Eight wire terminals of a shielded RJ45 jack sit in this part, which also latches the jack into its panel. Datum: centre of the jack's front, x rearward, z up.

- Terminals: 0.4 mm thick, 2.4 mm high, bases at x 17.8, y ±3.7, z ±1.5 and ±4.5. Stems 1 mm wide run forward at z ±2.2 and ±3.8. Wires with 1.5 mm insulation rest at x 21.
- Circuit board: rear face x 13.8, 9.8 x 13.9 mm. Eight contact tails are soldered there and reach x 14.4; they stand 1.02 mm apart from y 3.57 to -3.57, at z 5.05 and 5.95 in turn.
- Wire cap: pushed on from behind with 200 N, stopping at x 23.1; edges at z ±7.45.
- Metal housing: top at z 8; roof and floor end at x 16.4, z ±7.1 to ±8, but within y ±1.5 the floor runs on to x 17.4. Side windows x 13 to 14.2, z ±2.25, inner walls y ±6.3. Four ears, y ±5 to ±6.4 and beyond z ±5.1, reach x 17.35.
- Wings: two hinged metal covers that push the cap and close round the block; inner walls y ±6.45, roofs at z ±9.2 from x 19.4 above and x 18 below.
- Earth spring: under the housing's floor from x 16.4, z -8 to -8.55; up to 3 mm wide as far as x 20.8, then 6.6 mm.
- Panel sheet: front at x 8.3, upper edge z 11.3, between guards at y ±5. Release under 15 N.
- Insulating, V-0; 500,000 a year.

Snap arms and a panel latch both have to flex, so the block is injection-moulded in V-0 polycarbonate, with everything drawn along x.

The latch is 9.5 mm wide and 0.95 mm thick, with two teeth 8.25 mm from its root. They stand at z 12.5 and must drop 1.2 mm to pass the sheet: 3 x 2300 x 0.68 x 1.2 / 8.25³ = 10 N, under the 15 N allowed.

Two rows of towers, 2.4 mm wide, hold the terminals and stop the cap at x 23.1. Hoods butt on the housing's roof and floor at x 16.4 and pass the 200 N on. Ribs support the terminals' plate and back the board. Four posts guide the cap's edges with 0.1 mm of play, and a key lets it on only one way up.

The side arms carry barbs out to y 6.7, about 0.4 mm into the windows. Their tips start 0.6 mm from the board's edges, so they can bend in.

The part in FreeCAD (millimetres):

```python
"""Terminal block."""

from math import radians, sin, tan

import FreeCAD as App
import Part
from FreeCAD import Vector

TOOTH_X = 8.3
PITCH = 1.02
WIDTH = 14.8
SNAP_PLAY = 0.12
DRAFT = 0.5
WINDOW_X, WINDOW_Z = (13, 14.2), 2.25
ROOF_X = 16.4
HEEL_Y = 1.5
PRESS_X = 24.3
EARTH_W = 6.6
BOARD_X = 12.2
BOARD_T = 1.6
CORE_Y = 4.9
CORE_Z = 6.95
HIGH_Z = 5.95
LOW_Z = 5.05
TAIL_X = 14.4
TAIL_ORDER = (1, 3, 2, 5, 4, 7, 6, 8)  # the contacts' numbers in the order of their solder tails, from y 3.57 down
TAILS = {pin: ((3.5 - place) * PITCH, HIGH_Z if place % 2 else LOW_Z) for place, pin in enumerate(TAIL_ORDER)}
IDC_T = 0.4
IDC_W = 2.4
STEM_W = 1
IDC_X, IDC_Y, IDC_PITCH, STEM_OFFSET = 17.8, 3.7, 3, (IDC_W - STEM_W) / 2
FORKS = [((row - 1.5) * IDC_PITCH, -1 if row % 2 else 1) for row in range(4)]  # height, and the side of the stem: a pair's stems lie together
GRIP = 0.02
LATCH_Y = 4.75
LATCH_T = 0.9
LATCH_ROOT = (ROOF_X, 10.2)
LATCH_TIP = (5.7, 10.2)
TOOTH_W, TOOTH_Z = 2, (11.65, 12.5)
BLOCK_Y, SHELF_Z, SHELF_X = 6.2, (7.55, 8.9), 17.5
ARM_ROOM, ARM_RELIEF_X = 0.6, 16  # the snap arms' tips are relieved, and clear the board's edges as they bend in
PLATE_X, TOWER_X, TOWER_W, TOWER_Z = (18.5, 19.55), (16.6, 23.1), 2.4, 6.6
WIRE_X, WIRE_D = 21, 1.5  # where the wires come to lie, and their insulation
RIB_Y = 1
RIB_T = 1.3
HOOD_Z = 5.75
CAP_Y = 5.75
KEY_Y = 0.7


def outline(points, y):
    """A face at y through corners (x, z), or (x, z, radius) where they are round."""
    corners = [Vector(p[0], y, p[1]) for p in points]
    arcs = []
    for i, corner in enumerate(corners):
        radius = points[i][2] if len(points[i]) == 3 else 0
        back_dir = (corners[i - 1] - corner).normalize()
        next_dir = (corners[(i + 1) % len(corners)] - corner).normalize()
        half = back_dir.getAngle(next_dir) / 2
        reach = radius / tan(half)
        middle = corner + (back_dir + next_dir).normalize() * (radius / sin(half) - radius)
        arcs.append((radius, corner + back_dir * reach, middle, corner + next_dir * reach))
    edges = []
    for i, (radius, start, middle, end) in enumerate(arcs):
        edges.append(Part.LineSegment(arcs[i - 1][3], start).toShape())
        if radius:
            edges.append(Part.Arc(start, middle, end).toShape())
    return Part.Face(Part.Wire(edges))


def mirrored(half, about=0):
    """An outline from its upper half, whose heights count from a middle line."""
    return [(u, about + v, *r) for u, v, *r in half] + [(u, about - v, *r) for u, v, *r in reversed(half)]


def both_sides(body):
    """Adds the body's mirror image on the other side of y = 0."""
    return body.fuse(body.mirror(Vector(0, 0, 0), Vector(0, 1, 0)))


def across(points, y0, y1):
    """Extrudes a side outline (x, z) from y0 to y1 on both sides; from y0 = 0 it runs right through."""
    start = y0 if y0 else -y1
    body = outline(points, start).extrude(Vector(0, y1 - start, 0))
    return both_sides(body) if y0 else body


def along(x0, x1, y0, y1, z0, z1, draft=0):
    """Extrudes a rectangle from x0 to x1, narrowing by the draft, on both sides; from y0 = 0 it is one, about the middle."""
    middle, width = ((y0 + y1) / 2, y1 - y0) if y0 else (0, 2 * y1)
    w, h = width / 2, (z1 - z0) / 2
    length = abs(x1 - x0)
    lean = length * tan(radians(draft))
    body = Part.makeWedge(-w, 0, -h, lean - h, lean - w, w, length, h, h - lean, w - lean)
    turn = App.Rotation(Vector(0, 0, 1), -90 if x1 > x0 else 90)
    body.Placement = App.Placement(Vector(x0, middle, (z0 + z1) / 2), turn)
    return body.fuse(body.translated(Vector(0, -2 * middle, 0))) if y0 else body


(front, back), (low, high) = PLATE_X, SHELF_Z

# panel latch with two teeth; its ramp runs down to a low tip that ducks under the panel's edge and stops on the body
(tip_x, tip_z), (root_x, root_z) = LATCH_TIP, LATCH_ROOT
seat, crest = TOOTH_Z
latch = [
    (*LATCH_TIP, 0.12),
    (tip_x, tip_z + 0.3, 0.2),
    (TOOTH_X - 0.3, crest, 0.3),
    (TOOTH_X, crest),
    (TOOTH_X, seat),
    (14.2, root_z + 0.05, 3),
    (SHELF_X, root_z, 0.9),
    (SHELF_X + 0.3, high, 0.6),
    (front, high),
    (front, high - 0.8),
    (root_x, high - 0.8),
    (root_x, root_z - LATCH_T - 0.03, 0.6),
    (14.1, root_z - LATCH_T - 0.01, 4),
    (10.3, tip_z - 0.02, 3),
]
block = across(latch, 0, LATCH_Y)
block = block.cut(along(tip_x, TOOTH_X, 0, LATCH_Y - TOOTH_W, seat, crest))
block = block.common(along(front, 5, 0, LATCH_Y, 0, 14, DRAFT))

# plate, shelves and hoods; the hoods butt on the housing's roof and floor, which take the cap's push, and four posts guide the cap
block = block.fuse(along(front, back, 0, BLOCK_Y, -high, high))
for z0, z1 in ((low, high), (-high, -low)):
    block = block.fuse(along(SHELF_X, front, 0, BLOCK_Y, z0, z1))
    block = block.fuse(along(back, PRESS_X - 0.3, EARTH_W / 2 + 0.4, CAP_Y - 0.4, z0, z1, DRAFT))
for z0, z1 in ((HOOD_Z, high), (-high, -HOOD_Z)):
    block = block.fuse(along(ROOF_X, front, 0, CORE_Y, z0, z1))

# notch for the body's heel and the earth spring
block = block.cut(along(ROOF_X, back, 0, HEEL_Y + 0.2, -high, -CORE_Z - 0.05))

# arms with barbs for the side windows
tip, crest = WINDOW_X[0] + 0.1, WINDOW_X[1] - SNAP_PLAY
arm = [(tip, CORE_Y + ARM_ROOM), (ARM_RELIEF_X, 5.2), (front, 5.15), (front, BLOCK_Y), (crest, BLOCK_Y + 0.05), (crest, 6.7), (crest - 0.25, 6.7), (tip, BLOCK_Y)]
arms = Part.Face(Part.makePolygon([Vector(x, y, -3) for x, y in [*arm, arm[0]]])).extrude(Vector(0, 0, 6))
arms = arms.common(along(front, WINDOW_X[0], 0, WIDTH, -WINDOW_Z + 0.1, WINDOW_Z - 0.1, DRAFT))
block = block.fuse(both_sides(arms))

# ribs that carry the terminals' load to the hoods, part the pairs and back the board
block = block.fuse(along(front, BOARD_X + BOARD_T, 0, IDC_Y + 0.3, -RIB_T / 2, RIB_T / 2, DRAFT))
block = block.fuse(along(front, BOARD_X + BOARD_T, RIB_Y, RIB_Y + RIB_T, -CORE_Z, 3.8, DRAFT))
block = block.fuse(along(front, TAIL_X + 0.6, RIB_Y, RIB_Y + RIB_T, 0, CORE_Z, DRAFT))

# a lip that hoods the upper solder joints against the body's roof
block = block.fuse(along(ROOF_X, BOARD_X + BOARD_T, 0, CORE_Y, HOOD_Z, CORE_Z + 0.05, DRAFT))
for y, z in TAILS.values():
    if z == HIGH_Z:
        joint = Part.makeCone(0.4, 0.6, TAIL_X + 0.1 - BOARD_X - BOARD_T, Vector(TAIL_X + 0.1, y, z), Vector(-1, 0, 0))
        block = block.cut(joint)

# two rows of towers, and the key for the cap
rows, tip, r = (IDC_Y - TOWER_W / 2, IDC_Y + TOWER_W / 2, -TOWER_Z, TOWER_Z), TOWER_X[1], WIRE_D / 2
block = block.fuse(along(TOWER_X[0], front, *rows))
block = block.fuse(along(back, tip, *rows, DRAFT))
block = block.fuse(along(back, tip - 0.3, 0, KEY_Y, TOWER_Z + 0.2, low + 0.2))
for z, stem in FORKS:
    flank = [(tip, r + 0.25), (tip - 0.5, r + 0.03), (WIRE_X - 0.8, r, 0.3)]
    at, y, w = z + stem * STEM_OFFSET, (IDC_T - GRIP) / 2, (STEM_W - GRIP) / 2
    block = block.cut(across(mirrored(flank, z), *rows[:2]))
    block = block.cut(along(tip, IDC_X, IDC_Y - 0.26, IDC_Y + 0.26, z - IDC_W / 2 - 0.05, z + IDC_W / 2 + 0.05, DRAFT))
    block = block.cut(along(TOWER_X[0], IDC_X, IDC_Y - y, IDC_Y + y, at - w, at + w))

result = block.removeSplitter()
Part.show(result)
```
